Two of these parts carry each lengthwise drive shaft of a vehicle, 400 a year in all. The shaft's axis lies 76 mm above a flat steel base plate and turns in 6206 bearings, 62 mm outside and 16 mm wide. Along the shaft there are 23 mm between the face on the shaft against which the bearing rests and the next coupling. Across it, the chassis wall stands 60 mm from the axis. A chain pulls the bearing sideways with up to 2.6 kN, and the pair must also keep the shaft from moving endways. Each part's position across the shaft is to be set at assembly, by 2 mm either way. The base plate has M8 threads 46 mm each side of the axis, 10 mm beyond the bearing's resting face toward the coupling.

The block is an upright plate with a foot, so its outline can be laser cut from 20 mm S235. That thickness holds the 16 mm bearing and a 4 mm lip, and leaves 3 mm of the 23 mm gap free. The foot is then faced and the bearing seat bored from it, which sets the 76 mm height. Zinc plating protects it.

The lip has a 55 mm hole, so it touches only the outer ring. With the two blocks' lips facing outward, the shaft is held endways between them.

The head has a 36 mm radius, a 5 mm wall round the bearing. Below it the full 72 mm width runs down to the foot. Just above the foot, the chain's pull gives 2.6 kN × 61 mm = 159 N m, only 9 MPa there.

The foot is 114 mm wide and 15 mm high. Its two screw slots are 9 mm wide and allow 2 mm of movement either way. At full shift the foot still clears the chassis wall by 1 mm.

CAD program (CadQuery, mm):

```python
"""Shaft block, drawn lying on its lip side: Y is the height above the base plate, Z runs along the shaft."""

import cadquery as cq

BEARING_6206 = (30, 62, 16)
BEARING_GRIP = 0.01
LEAD_IN = 0.5
HOUSING_LIP_D = 55
BASE_Z = 40
AISLE_SHAFT_Z = 116
BLOCK_T, BLOCK_R, BLOCK_FOOT, BLOCK_SCREW_X, BLOCK_SLIDE = 20, 36, (114, 15), 46, 4
CLEARANCE = {3: 3.4, 4: 4.5, 5: 5.5, 6: 6.6, 8: 9, 10: 11}
SIDES = (-1, 1)
SEAT_6206 = BEARING_6206[1] - BEARING_GRIP


def block_outline():
    centre = AISLE_SHAFT_Z - BASE_Z
    foot_x, foot_y = BLOCK_FOOT[0] / 2, BLOCK_FOOT[1]
    return (
        cq.Workplane("XY")
        .moveTo(-foot_x, 0)
        .lineTo(foot_x, 0)
        .lineTo(foot_x, foot_y)
        .lineTo(BLOCK_R, foot_y)
        .lineTo(BLOCK_R, centre)
        .threePointArc((0, centre + BLOCK_R), (-BLOCK_R, centre))
        .lineTo(-BLOCK_R, foot_y)
        .lineTo(-foot_x, foot_y)
        .close()
    )


block = (
    block_outline()
    .extrude(BLOCK_T)
    .faces(">Z")
    .workplane(origin=(0, AISLE_SHAFT_Z - BASE_Z, BLOCK_T))
    .cboreHole(HOUSING_LIP_D, SEAT_6206, BEARING_6206[2])
)

# The chamfer on the mouth of the bearing seat
block = (
    block.faces(">Z")
    .edges("%CIRCLE")
    .edges(cq.selectors.RadiusNthSelector(0))
    .chamfer(LEAD_IN)
)

slots = (
    cq.Workplane("XZ")
    .pushPoints([(s * BLOCK_SCREW_X, BLOCK_T / 2) for s in SIDES])
    .slot2D(BLOCK_SLIDE + CLEARANCE[8], CLEARANCE[8])
    .extrude(-BLOCK_FOOT[1])
)

result = block.cut(slots)
```
